On a wall-cutting machine, a hand-turned screw moves the cutter's sled toward the wall to set the groove's depth. This part passes the screw's push to the sled.

The screw is M10 with 1.5 mm pitch. Its axis runs parallel to the sled, a flat stainless plate, 31.9 mm from the plate's face. Required:
- Push and pull of 470 N when the blades plunge, and 860 N if someone winds the sled hard against its stop.
- No slipping back under vibration once the depth is set.
- Service in water and stone slurry, with only an occasional wipe.
- A permanent joint to the sled.

One is fitted to each of 200 machines a year.

The push acts 31.9 mm from the sled, so this is a short cantilever with a thread in it. At the sled's face 860 N makes 27.4 N m. A lug 26 mm wide and 9.53 mm thick has 394 mm³ there, which gives 70 MPa, well under the 205 MPa yield of 304.

The same thickness holds just over six turns of the M10 thread. With 1.5 mm of pitch the thread is self-locking, so the lug has no clamp of its own; whether it creeps under vibration is to be tested.

It is laser-cut from stainless plate, like the sled it is welded to, and the straight end stands square on the sled. The hole is drilled and then tapped, since a laser-cut bore is too rough and tapered for a clean thread. The free corners have a 10 mm radius and leave 8 mm of metal round the thread.

CAD program (CadQuery, mm):

```python
"""Depth nut. The origin is on the screw's axis, z runs along the screw, and the sled's face is at x = 31.9."""

import cadquery as cq

PLATE = 4.76
THICK = 9.53
ARM_T = 6.35
CARRIAGE_LEFT = 43
HINGE_D = 14
HINGE_X = CARRIAGE_LEFT - HINGE_D / 2
ARM_X = HINGE_X - ARM_T / 2  # face toward the sled, of the arm that carries it
SLED_GAP = 0.2
SLED_T = PLATE
SLED_X = ARM_X - SLED_GAP - SLED_T  # the sled's face, on which the lug stands
DEPTH_X = -4
DEPTH_D = 10
DEPTH_LUG_W = 26

reach = SLED_X - DEPTH_X
hole = DEPTH_D
thick = THICK

half = DEPTH_LUG_W / 2
lug = (
    cq.Workplane("XY")
    .moveTo((reach - half) / 2, 0)
    .rect(reach + half, DEPTH_LUG_W)
    .extrude(thick)
    .edges("|Z and <X")
    .fillet(10)
    .faces(">Z")
    .workplane(origin=(0, 0, 0))
    .hole(hole)
)

result = lug
```
